This shaft closes the three poles of a circuit breaker together, swinging 55° in about 30 ms, 10,000 times. Measured from the middle pole, pole links push on its levers with 1.05 kN each at 0 and 95 mm to both sides, and two bearings 10 mm wide support it at 47.5 mm to both sides. It carries 30 N m in all, which a drive link brings in at the middle, pushing against the pole links with about 1 kN. Its twelve levers lie between 102 mm left and 126 mm right, and an insulating case stands 18 mm behind the axis. The outer poles may lag the middle one by no more than 0.2 mm; 3,000 shafts a year.

Stiffness matters more than strength here, because an outer pole that lags loses contact pressure. The outer links load the shaft 47.5 mm beyond its bearings, a moment of 50 N m. At 20 mm diameter that bends the ends by 0.091 mm and bows the middle 0.034 mm the other way, as the drive link there offsets the middle pole's push. The outer poles thus lag by about 0.13 mm, two thirds of what is allowed, and the stress is 63 MPa. The 30 N m of torque would add at most 19 MPa.

The shaft stays a plain round bar, with no steps, flats or keyways. All levers slide on from the ends and are welded in a jig, which sets their angles, so the steel is weldable S355. It runs from 106 mm left to 130 mm right, leaving about 4 mm beyond the outermost levers for the weld. Both ends have a 1 mm lead-in for threading the levers on.

CAD program (CadQuery, mm):

```python
"""Main shaft."""

import cadquery as cq

MAIN_D = 20
MAIN_ENDS = (-106, 130)

# a turned shaft with a lead-in on both ends
result = (
    cq.Workplane("YZ", origin=(MAIN_ENDS[0], 0, 0))
    .circle(MAIN_D / 2)
    .extrude(MAIN_ENDS[1] - MAIN_ENDS[0])
    .faces("<X or >X")
    .edges()
    .chamfer(1)
)
```
